A long lifting frame hangs from a mast by a cross pin. Two of these, one on each side of the mast, join the pin to the frame. Datum: the pin's axis.

- Pin: 19.95 mm diameter; it must not rattle.
- The part stands between two cross tubes of the frame, 40 × 80 mm with 8 mm corner radii. Their facing sides are 240 mm apart and their tops 20 mm below the axis.
- Its inner face is 3 mm from a lug on the mast; washers fill the gap.
- Load on each: 7 kN upward at the lift's peak, and 1.2 kN along the pin when the gantry brakes.
- Both pin holes must line up once the frame is welded.
- 40 a year.

The lug works as a short beam between the two tubes, so it is 240 mm long and welded at both ends. Its ends are 47 mm high and stop 28 mm below the axis, which is 8 mm below the tubes' tops, where the corner radius starts and a weld would have no flat to sit on.

From there it rises to 40 mm above the axis and leaves 30 mm of metal over the finished hole, on the side the pin pushes. In 12 mm S235 the lift's peak bends the 47 mm ends with 7,000 × 240 / 8 = 210 N m, or 48 MPa. Braking adds 1,200 × 240 / 8 = 36 N m sideways, or 32 MPa. It acts 51.5 mm above the middle of the ends, so it also twists each of them with 1,200 × 51.5 / 2 = 31 N m, or 16 MPa in shear.

The outline is laser-cut, with 20 mm radii at the top. Welding would pull finished holes out of line, so the 20 mm hole is reamed afterwards, through both lugs together. A hole lasered to its full 20 mm would leave the reamer nothing to cut, so the laser cuts it to 18 mm. Once the frame is welded, both holes are bored in line to 19.7 mm and then reamed.

The part in build123d (millimetres):

```python
"""Spine lug."""

from build123d import *

PIN_Z = 2600
PIN_D = 20
PILOT_D = 18  # as lasered; bored and reamed to PIN_D once the frame is welded
SPINE_LUG = (240, 75, 12)
SPINE = (40, 80, 4)
SPINE_Z = 2500
WELD_PLAY = 0.4
slot = 0

length, drop, thick = SPINE_LUG
with BuildPart() as lug:
    with BuildSketch() as outline:
        half = [(length / 2, -drop), (length / 2, SPINE_Z + SPINE[1] - 2 * SPINE[2] - PIN_Z), (2 * PIN_D, 2 * PIN_D)]
        Polygon(*half, *[(-x, y) for x, y in half[::-1]], align=None)
        fillet(outline.vertices().group_by(Axis.Y)[-1], PIN_D)
        if slot:
            SlotCenterToCenter(slot, PIN_D + WELD_PLAY, mode=Mode.SUBTRACT)
        else:
            Circle(PILOT_D / 2, mode=Mode.SUBTRACT)
    extrude(amount=thick)

result = lug.part
```
